This is the front half of the black ribbed band that joins a toy robot's chest to its base. Datum: the upper face of the base's deck, at the middle of the upright seam between front and rear.

The deck is 1.8 thick and rises by 3.3 from the seam to 46 forward. Its opening reaches x ±29.1 and 11.1 forward; between x ±24 it runs on to 24 forward, and six leads rise there. The half slides forward into it from the seam before the base is closed.

The chest's front bosses, 4.8 across, stand at x ±27.5, 23.1 up, and end 1.4 ahead of the seam. Spigots of the same size come from behind to meet them, with a screw through each pair. A rib across each boss ends 2.6 ahead of the seam. The rear half has like eyes, 2.6 thick, directly behind the seam; the spigots pass through them and have a shoulder 2.6 behind the seam. The gap to cover is 9.6 high at the seam and 17 at the front, about 38 to each side and 46 forward.

A 90 N sideways pull can act at the top of the head, 157 above the deck, shared with the rear half. Yearly need: 100,000.

The band has to show five ribs outside and carry the upper body inside. I mould it in black ABS with a 1.8 mm wall; four V-grooves, 0.5 deep, make the ribs.

Two upright struts, 3 mm thick at x ±27.5, end in eyes 2.6 thick with 5.0 mm holes. Boss and spigot meet inside the eye, so they locate it and the screw clamps it.

At the foot, hooks 11 long and 3.2 thick reach about 3.9 mm under the deck beside its opening, with 0.1 mm of play above the deck. Below it the play is 0.1 mm at the seam and grows to about 0.6 at the hook's front end, as the deck rises and the hook tapers. The sideways pull tips the band over its far edge, 68 mm from the hooks: 90 × 157 / 68 = 208 N, or 104 N on each half's hook. The hook meets the rising deck at the seam end first, so I count on half its length, 5.5 mm. At a 2.1 mm lever this bends the hook to 104 × 2.1 / (5.5 × 3.2² / 6) = 23 MPa. The neck above it, 4.9 mm thick, has a 4.5 mm lever: 104 × 4.5 / (5.5 × 4.9² / 6) = 21 MPa, and 4 of tension make 25, against about 40 where ABS yields.

A neck no thicker than the strut, 2.9 mm, would see 54 MPa on that half length and yield. So the neck is 2 mm thicker on its inner side, where the deck's opening leaves room, and a ledge 1.6 high along the strut's foot ties it in. Above the ledge the strut is 3 mm thick, but there the pull has spread to about 9 mm of its length: 104 × 3.5 / (9 × 3² / 6) = 27 MPa, and 4 of tension make 31.

Shelves 1.6 thick box the struts to the band. Between the struts they start 30 mm forward, clear of the leads.

The model, in CadQuery:

```python
"""Waist front. z is up from the floor under the toy, and the front is toward -y; the brief's datum, the deck's upper face at the seam, lies at (0, 0, 52.9)."""

import math
import cadquery as cq

FRONT, REAR = -1, 1  # every big shell parts on the plane y = 0
WALL = 1.8  # shells
THIN = 1.6  # small mouldings
RIB = 1.3
PLAY = 0.1  # a side, between mouldings
LEAST_DRAFT = 0.6
BOSS_D = 4.8
WELL_D = 5.2

WAIST_Z, WAIST_RISE, WAIST_REACH = (53, 62.3), {FRONT: (3.3, 10.7), REAR: (1.5, 1.5)}, 46  # its edges rise away from the seam
WAIST_HALF, WAIST_DEPTH = (37, 38.2), {FRONT: (45, 46.2), REAR: (29, 30.2)}
WAIST_RIBS, WAIST_GROOVE = 5, (1.2, 0.5)
STRUT_X, STRUT_T, STRUT_REACH, STRUT_EYE_Z, EYE_D, EYE_T, SHELF_Z = 27.5, 3, {FRONT: 33.5, REAR: 19}, 76, 8.4, 2.6, 61.4
HOOK_REACH, HOOK_T, HOOK_LONG, ARCH_FROM = 4, 3.2, 11, {FRONT: 30, REAR: 17}
NECK_MORE = 2  # the hooks' necks reach so far inward of the struts


def section(half, depth, full, side, taper, across):
    """Points (x, y) of one half section, from one step behind the seam round the nose and back. taper narrows it away from the seam, for draft."""
    points = []
    for k in range(-1, across + 2):
        c, s = math.cos(math.pi * k / across), math.sin(math.pi * k / across)
        q = (abs(c) ** full + abs(s) ** full) ** (-1 / full)
        narrow = 1 - taper * depth * s * q
        points.append((half * c * q * narrow, side * depth * s * q))
    return points


def bow(points):
    """A curve through the points of a half section, closed behind the seam."""
    curve = cq.Edge.makeSpline(points, parameters=list(range(len(points))))
    return cq.Wire.assembleEdges([curve, cq.Edge.makeLine(points[-1], points[0])])


def block(x0, x1, y0, y1, z0, z1):
    return (
        cq.Workplane("XY")
        .box(abs(x1 - x0), abs(y1 - y0), abs(z1 - z0), centered=False)
        .translate((min(x0, x1), min(y0, y1), min(z0, z1)))
    )


def blade(plane, u0, u1, v0, v1, length, start=0):
    """A rib that starts on a plane, or start past it, and thickens along its normal."""
    wide, high = abs(u1 - u0), abs(v1 - v0)
    more = 2 * length * math.tan(math.radians(LEAST_DRAFT))
    return (
        cq.Workplane(plane)
        .workplane(offset=start)
        .center((u0 + u1) / 2, (v0 + v1) / 2)
        .rect(wide, high)
        .workplane(offset=length)
        .rect(wide + more, high + more)
        .loft(ruled=True)
    )


def waist_height(side, share, y):
    """Height of a line round the band, y from the seam: share is 0 at its foot and 1 at its top."""
    z, rise = (a + (b - a) * share for a, b in (WAIST_Z, WAIST_RISE[side]))
    return z + 0.02 * y + (rise - 0.02 * WAIST_REACH) * (y / WAIST_REACH) ** 2


def waist_cut(side, share, lift, way):
    """All that lies above (way 1) or below (way -1) that line."""
    arc = [(side * y, waist_height(side, share, y) + lift) for y in (-2, 28, 58)]
    return (
        cq.Workplane("YZ")
        .moveTo(*arc[0])
        .threePointArc(arc[1], arc[2])
        .lineTo(side * 150, arc[2][1] + 3)
        .lineTo(side * 150, 300 * way)
        .lineTo(arc[0][0], 300 * way)
        .close()
        .extrude(150, both=True)
    )


def waist_skin(side, offset):
    """Half the band as a solid, running on above and below. Its outside has V-grooves between the ribs."""
    def row(share, inset=0.0, lift=0.0, level=None):
        half, depth = (a + (b - a) * share + offset - inset for a, b in (WAIST_HALF, WAIST_DEPTH[side]))
        return bow([
            cq.Vector(x, y, level or waist_height(side, share, side * y) + lift)
            for x, y in section(half, depth, 2.1, side, 0.0009, 16)
        ])

    wide, deep = WAIST_GROOVE
    grooves = [] if offset else [row(k / WAIST_RIBS, deep * (way == 0), way * wide / 2) for k in range(1, WAIST_RIBS) for way in (-1, 0, 1)]
    rows = [row(0, level=WAIST_Z[0] - 6), row(-0.1), *grooves, row(1.1), row(1, level=STRUT_EYE_Z + 6)]
    return cq.Workplane(obj=cq.Solid.makeLoft(rows, True)).intersect(block(-300, 300, 0, 300 * side, -300, 300))


def strut_slope(side):
    """The sloping top of a strut: from its eye down to the band's upper edge."""
    reach = STRUT_REACH[side]
    low = waist_height(side, 1, reach) + 2 * PLAY
    high = STRUT_EYE_Z - WELL_D / 2 - RIB - 0.5
    return cq.Plane((0, side * EYE_T, high), (1, 0, 0), (0, side * (high - low), reach - EYE_T))


side = FRONT

across = cq.Plane((STRUT_X, 0, 0), (0, 0, side), (0, side, 0))
deck, half = WAIST_Z[0] - PLAY - WALL - PLAY, STRUT_T / 2


def hook_outline(inset):
    """Outline of a hook and its neck, drawn in by inset."""
    x0, x1, low = STRUT_X - half - NECK_MORE + PLAY / 2 + inset, STRUT_X + half - PLAY / 2 - inset, deck - HOOK_T + inset
    top, under = WAIST_Z[0] + 1 - inset, deck - inset
    corner = half - inset * (2 - math.sqrt(2))
    return [(x0, top), (x0, low + corner), (x0 + corner, low), (x1 + HOOK_REACH, low), (x1 + HOOK_REACH, under), (x1, under), (x1, top)]


# the ledge that ties the hook's neck to the strut; it runs on to the arch, so that the core draws
ledge = blade(across, side * (WAIST_Z[0] - 2), side * SHELF_Z, -half - NECK_MORE, 0, ARCH_FROM[side]).cut(waist_cut(side, 0, THIN, 1))

# the deck rises away from the flat top, so hook and neck are sized to bear on half this length
hook = (
    cq.Workplane("XZ")
    .polyline(hook_outline(0))
    .close()
    .workplane(offset=-side * HOOK_LONG)
    .polyline(hook_outline(HOOK_LONG * math.tan(math.radians(LEAST_DRAFT))))
    .close()
    .loft(ruled=True)
)

eye = (
    cq.Workplane("XZ", origin=(STRUT_X, 0, STRUT_EYE_Z))
    .circle(EYE_D / 2)
    .extrude(-side * EYE_T)
    .moveTo(0, -EYE_D / 2)
    .rect(STRUT_T + PLAY, EYE_D)
    .extrude(-side * EYE_T)
    .moveTo(0, 0)
    .circle(BOSS_D / 2 + PLAY)
    .cutBlind(-side * EYE_T)
)

strut = (
    block(STRUT_X, 45, 0, side * 45, WAIST_Z[0] - 2, SHELF_Z)
    .cut(waist_cut(side, 0, THIN, 1))
    .union(blade(across, side * (SHELF_Z - THIN), side * SHELF_Z, 0, 15, 45))
    .union(blade(across, side * (WAIST_Z[0] - 2), side * (STRUT_EYE_Z - 2), -half, half, 45))
    .union(ledge)
    .intersect(waist_skin(side, -0.7))
    .cut(cq.Workplane(strut_slope(side)).rect(400, 400).extrude(200))
    .union(eye)
)

arch = (
    block(-STRUT_X, STRUT_X, side * ARCH_FROM[side], side * 50, WAIST_Z[0] - 2, SHELF_Z)
    .cut(waist_cut(side, 0, THIN, 1))
    .union(blade(across, side * (SHELF_Z - THIN), side * SHELF_Z, -2 * STRUT_X, 0, 20, start=ARCH_FROM[side]))
    .intersect(waist_skin(side, -0.7))
)

# band, struts and arch share one foot, so it is cut once they are joined; the hooks hang below it
band = (
    waist_skin(side, 0)
    .cut(waist_cut(side, 1, 0, 1))
    .cut(waist_skin(side, -WALL))
    .union(strut)
    .union(strut.mirror("YZ"))
    .union(arch)
    .cut(waist_cut(side, 0, 0, -1))
    .union(hook)
    .union(hook.mirror("YZ"))
)

result = band
```
